This panel closes the front of a lockable tabletop ballot box and carries the fixed half of its lock. Datum: middle of the lower edge, on the outer face; x right, y up.

- Side walls (cast acrylic, 4.5 mm thick, outer faces at x = ±150, tops at y = 295.5) and the base (same sheet, y = 0 to 4.5) butt against its back and are solvent cemented.
- The lid rests on its top edge at y = 295.5.
- A staple with a 1.2 mm plate sits at (0, 263.2) on two 3 mm blind rivets at x = ±6, through 3.2 mm holes in the plate. Their grip is 5 to 7 mm, including a 0.8 mm washer behind.
- The staple must be able to shift 0.5 mm at fitting.
- Load: a 100 N tug on the staple, 9.5 mm in front of the panel: outward, sideways or down.
- Glossy black, opaque, no joint visible from the front; indoor use.
- 400 a year.

The neighbours are cast acrylic joined by solvent, so this panel is black cast acrylic too. It comes glossy and opaque. At 300 x 295.5 mm it covers the ends of the side walls and base, which leaves the front without a seam.

The outward tug bends the panel most and sets the thickness. I count only a strip centred on the rivets, 64.6 mm high, less a 4.5 mm hole. Each rivet carries 50 N, 139.5 mm from the side wall: 6,975 Nmm. At 4.5 mm the section is 60.1 x 4.5² / 6 = 203 mm³, so the stress is 34 MPa against about 70 at break. At 3 mm it would be 77 MPa. The rivets allow 5 mm at most, and 4.5 mm leaves 0.5 mm for variation in the sheet. That doesn't cover all of it: cast sheet is commonly sold to ±(0.4 mm + 10%), here ±0.85 mm. Each sheet must be measured, and refused above 5 mm. At the thin end, 3.65 mm, the stress is 52 MPa, still below break.

The two holes are 4.5 mm, so that the rivets can swell without touching the acrylic and the staple can shift. Holes of 4 mm would be too small for the full 0.5 mm: a rivet swollen to fill the staple's 3.2 mm hole would have (4 - 3.2) / 2 = 0.4 mm of room, and would press 0.1 mm into the acrylic and could crack it. At 4.5 mm it has 0.65 mm of room. The panel is drilled and routed in one setting.

The part in FreeCAD (millimetres):

```python
"""Front wall, lying outside face up: the origin is on the inner face, and the outer face, where the brief has its datum, is at z = 4.5."""

import FreeCAD as App
import Part
from FreeCAD import Vector

SIZE = 300
PANEL = 4.5
WALL_H = SIZE - PANEL
PANEL_HOLE = 4.5  # oversize, so that a swelling rivet stays clear of the acrylic when the staple is shifted by 0.5 mm
PIN_D, PIN_PLAY = 2, 0.1
BORE_R = (PIN_D + PIN_PLAY) / 2
PIN_Z = SIZE - BORE_R
HASP_HOLE_XS = (-6, 6)
EYE_AT = 36
EYE_L = 18.5
STAPLE_H = 16
EYE_PLAY = 1.5  # from the staple's lower edge down to the end of the eye, the slot in the hasp's strap, which hangs from the lid and swings over the staple
STAPLE_Z = PIN_Z - EYE_AT - EYE_L / 2 + EYE_PLAY + STAPLE_H / 2
FRONT_HOLES = [(x, STAPLE_Z) for x in HASP_HOLE_XS]
width = SIZE
holes = FRONT_HOLES

# the small breaks on its free edges and holes are left undrawn
panel = Part.makeBox(width, WALL_H, PANEL, Vector(-width / 2, 0, 0))
for x, y in holes:
    panel = panel.cut(Part.makeCylinder(PANEL_HOLE / 2, PANEL + 2, Vector(x, y, -1)))

result = panel
Part.show(result)
```
